At the back of a small rover a flat metal panel, 212 x 192 mm, has to sit 14 mm above a flat nylon deck. Please design what goes between them.

Panel and deck share four screw positions, a rectangle 190 mm across the vehicle and 111 mm along it. The screws are 2.9 mm, come down from the panel and thread into the deck. The panel's edges lie 11 mm outside the screws at the sides, 66 mm ahead of them and 15 mm behind.

It carries 200 g of sensors, and now and then a hand leaning on the panel with 100 N. Grit shouldn't collect under the middle of the panel. Five a year.

Four loose spacers would hold the panel up, but let grit in beneath it. A closed frame keeps the grit out and is a single piece to place before the screws go in.

The frame is 202 x 178 mm outside and 14 mm high, with 2 mm walls. It puts the wall just outside the screws at the sides and back, and 61 mm ahead of them at the front, and stays under the panel on all sides. Top and bottom are open, since panel and deck close them.

At each screw a 9 mm post with a 3.2 mm hole guides the screw and takes its clamping force, so the thin wall doesn't have to. The rear posts stand in the corners, and the front ones are joined to the side walls. In the middle of the panel, a hand's 100 N spreads over roughly 1,500 mm² of wall, under 0.1 MPa.

The front wall stands so far forward because a hand may also lean on the panel's front edge. With the wall just ahead of the front screws, the panel would overhang the frame by 60 mm, and the screws would sit only 6 mm behind the frame's front face, so 100 N at the edge could pull on them with up to 100 x 60 / 6 = 1,000 N. At a corner nearly all of that would fall on one screw, which leaves a 2.9 mm thread in nylon no safe margin. With an overhang of 5 mm, and the screws 61 mm behind the face, the same hand in the middle of the front edge pulls on them with 100 x 5 / 61, which is under 10 N.

The pull is greatest at the back edge, which overhangs by 9 mm with the screws 6 mm inside the frame's face: 100 x 9 / 6 = 150 N. Even on one screw, that is only about 4 MPa of shear round the 4 mm of full thread in the deck.

At five a year it is sintered in PA12. A bent metal frame would need its corners joined and separate posts. The outside corners are rounded to 3 mm.

The model, in OpenSCAD:

```openscad
// Riser, drawn where it sits on the rover: x = 0 is the rover's middle and -y its front.
// The deck's top is at z = 171, and the panel's underside at z = 185.

$fn = 96;

CLEAR = 3.2;
SIDES = [1, -1];
BED_Z = [168, 171];
RISER_HALF = 101;
RISER_Y = [269, 447];  // the front wall is near the panel's edge, so that a hand there doesn't pry on the screws
RISER_TOP = 185;
PANEL_SCREW_Y = [330, 441];
WALL = 2;
PEG = 9;

module oblong(xs, ys, r) {
    offset(r) offset(delta = -r)
        translate([xs[0], ys[0]])
            square([xs[1] - xs[0], ys[1] - ys[0]]);
}

module at_panel_screws() {
    for (s = SIDES, y = PANEL_SCREW_Y)
        translate([s * (RISER_HALF - 6), y])
            children();
}

module riser() {
    translate([0, 0, BED_Z[1]])
        linear_extrude(RISER_TOP - BED_Z[1])
            difference() {
                union() {
                    difference() {
                        oblong([-RISER_HALF, RISER_HALF], RISER_Y, r = 3);
                        oblong([WALL - RISER_HALF, RISER_HALF - WALL],
                               [RISER_Y[0] + WALL, RISER_Y[1] - WALL], r = 1);
                    }
                    at_panel_screws() circle(d = PEG);
                }
                at_panel_screws() circle(d = CLEAR);
            }
}

riser();
```
